Short shaft that joins a gear and a wheel on a small indoor robot.

- Datum: the gear's inner face, distances outward in mm.
- Gear: 0 to 4.3, bore 3.90 with two flats 2.34 apart.
- Inner plain bush: bore 4, from 5.6 to 9.6, flange toward the wheel.
- Wheel: 9.6 to 18.6, D-shaped bore 6 across, 5.3 over the flat, slightly tight in the middle.
- Outer plain bush: bore 4, from 19.35 to 23.35, flange toward the wheel.
- The shaft must not wander out of either bush.
- Torque: 0.15 N m at most. Radial load: 250 N at the wheel's middle in a hard set-down.
- Up to 80 rpm, no oiling in use; damp hands and wiped floors.
- Quantity: 40,000 a year.

The shaft runs dry in plastic bushes and may get damp, so it is stainless steel, in the free-cutting grade 303.

It is 24.2 mm long. The journals are 3.96 mm, for 0.04 mm of play in the bushes. Between them the wheel's seat is left at 6 mm, and its two shoulders, 0.15 mm from the bush flanges, keep the shaft in place without clips. As the seat is the bar's own ground size, only the journals need turning.

Each journal bends most beside its shoulder. The inner bush takes 132 N of the 250, 2.15 mm away: 132 × 2.15 / 6.1 = 47 MPa. The flatted seat sees at most 132 × 6.5 / 18 = 48 MPa in its middle. Both are well within the steel.

Torque passes through flats, so nothing relies on a press fit in plastic: two for the gear, 2.4 mm apart, and one for the wheel. They are milled after turning. Chamfers of 0.3 mm lead the ends into bushes and gear.

The part in FreeCAD (millimetres):

```python
"""Axle."""

import FreeCAD as App
import Part
from FreeCAD import Vector

LEAD_IN = 0.3
WHEEL_W = 9
TRACK = 99
END_PLAY = 0.15
AXLE_D, AXLE_FLAT, AXLE_SEAT, AXLE_SEAT_FLAT, AXLE_PLAY = 4, 2.4, 6, 5.3, 0.04  # the gear's two flats bear 21 MPa at the peak torque
AXLE_IN, AXLE_OUT, AXLE_GEAR_W = 35.4, 59.6, 4.3
CHEEK_IN = 55.5
AXLE_BUSH = (4, 5.5, 4, 9.5, 0.75)  # bore, outside, length, flange, flange thickness
BUSH_SEAT = (TRACK - WHEEL_W) / 2 - AXLE_BUSH[4]
SEAT_IN, SEAT_OUT = BUSH_SEAT + AXLE_BUSH[4] + END_PLAY, CHEEK_IN - AXLE_BUSH[4] - END_PLAY


def turned(profile):
    """Revolves a profile of (radius, z)."""
    points = [Vector(0, r, z) for r, z in profile]
    face = Part.Face(Part.makePolygon(points + points[:1]))
    return face.revolve(Vector(0, 0, 0), Vector(0, 0, 1), 360)


def axle_profile():
    """Radius and z, from the gear's end to the outer journal's."""
    r, seat, c = (AXLE_D - AXLE_PLAY) / 2, AXLE_SEAT / 2, LEAD_IN
    a, b, end = SEAT_IN - AXLE_IN, SEAT_OUT - AXLE_IN, AXLE_OUT - AXLE_IN
    return [(r - c, 0), (r, c), (r, a), (seat - c, a), (seat, a + c), (seat, b - c), (seat - c, b), (r, b), (r, end - c), (r - c, end)]


def axle_flats():
    """Height over the axis, start and end of the gear's two flats and the wheel's one."""
    return [*[(side * AXLE_FLAT / 2, 0, AXLE_GEAR_W) for side in (1, -1)], (AXLE_SEAT_FLAT - AXLE_SEAT / 2, SEAT_IN - AXLE_IN, SEAT_OUT - AXLE_IN)]


axle = turned([(0, 0), *axle_profile(), (0, AXLE_OUT - AXLE_IN)])
for high, start, end in axle_flats():
    low_side = high if high > 0 else high - 2
    axle = axle.cut(Part.makeBox(6, 2, end - start, Vector(-3, low_side, start)))

result = axle.removeSplitter()
Part.show(result)
```
